Long wall of a lift-off foosball box, two a table, 40,000 a year. Datum: middle of its lower edge.
- Finished outline 690 x 93 mm with 10 mm upper corners, including a 1 mm edge strip on top and ends.
- Six rods cross it at y = 81, x = ±47.5, ±142.5 and ±237.5. Their bushes have 12.1 mm shanks and latch behind a wall of 12.0 to 12.2 mm.
- A 5 mm thick field lies against its inner side, underside at y = 29, and needs support along its whole edge.
- End blocks behind it take 6 mm screws at x = ±316, y = 16 and 69.
- It stands on seats reaching 43 mm in from each end. The base's edge is 2 mm below it elsewhere, but for a 36 mm wide trim at the middle, level with the seats.
- An adult lifts the box by its two long walls.
- Loads: 200 N down anywhere on the top edge; 91 N down or 26 N up at a bush.

The bushes ask for 12 mm, and grooves and holes ask for a router, so this is 12 mm MDF, varnished. The board is 688 x 92 mm, leaving room for the edge strip.

The bush holes are 12 mm, a press fit for the 12.1 mm shanks. Only 5 mm of board stays above them, but the upward load there is just 26 N. The field sits in a groove 5.3 mm high and 5 mm deep, which leaves 7 mm of wall. It runs out at both ends, where the edge strip covers it. Four 6.5 mm holes pass the corner screws.

For lifting, the lower edge is cut back by 7 mm over 370 mm, making a 9 mm gap with the base, or 7 mm over its middle trim; that admits fingertips. The wall then spans 604 mm. With 200 N at mid-span, the nearest bush hole sees 25.5 Nm. The 68 mm of board below the hole alone would carry that at under 3 MPa.

CAD program (CadQuery, mm):

```python
"""Side wall."""

import cadquery as cq

LENGTH = 690
BOARD = 12
SHEET = 5
BAND = 1
TOP_Z = 617
RIM_Z = 710
GROOVE, GROOVE_PLAY = 5, 0.3  # depth, and play across and behind the sheet
FIELD_Z, CORNER_R = 651, 10
RELIEF_LENGTH, RELIEF_HEIGHT, RELIEF_R = 370, 7, 6.5
CORNER_SCREW_X, CORNER_SCREW_Z = 316, (633, 686)
ROD_Z = 698
ROD_PITCH = 95
ROD_X = [(i - 2.5) * ROD_PITCH for i in range(6)]
BUSH_D = 12
BOLT_HOLE = 6.5
EDGE = (True, False, False)


def mirrored(*points):
    return [(s * p[0], *p[1:]) for s in (-1, 1) for p in points]


wall = (
    cq.Workplane("XY")
    .box(LENGTH - 2 * BAND, RIM_Z - BAND - TOP_Z, BOARD, centered=EDGE)
    .edges("|Z and >Y")
    .fillet(CORNER_R - BAND)
)

relief = (
    cq.Workplane("XY")
    .box(RELIEF_LENGTH, 2 * RELIEF_HEIGHT, BOARD, centered=(True, True, False))
    .edges("|Z")
    .fillet(RELIEF_R)
)
bushes = (
    cq.Workplane("XY")
    .pushPoints([(x, ROD_Z - TOP_Z) for x in ROD_X])
    .circle(BUSH_D / 2)
    .extrude(BOARD)
)
screws = (
    cq.Workplane("XY")
    .pushPoints(mirrored(*[(CORNER_SCREW_X, z - TOP_Z) for z in CORNER_SCREW_Z]))
    .circle(BOLT_HOLE / 2)
    .extrude(BOARD)
)
groove = (
    cq.Workplane("XY", origin=(0, FIELD_Z - SHEET - TOP_Z, BOARD - GROOVE))
    .box(LENGTH, SHEET + GROOVE_PLAY, GROOVE, centered=EDGE)
)

result = wall.cut(relief).cut(bushes).cut(screws).cut(groove)
```
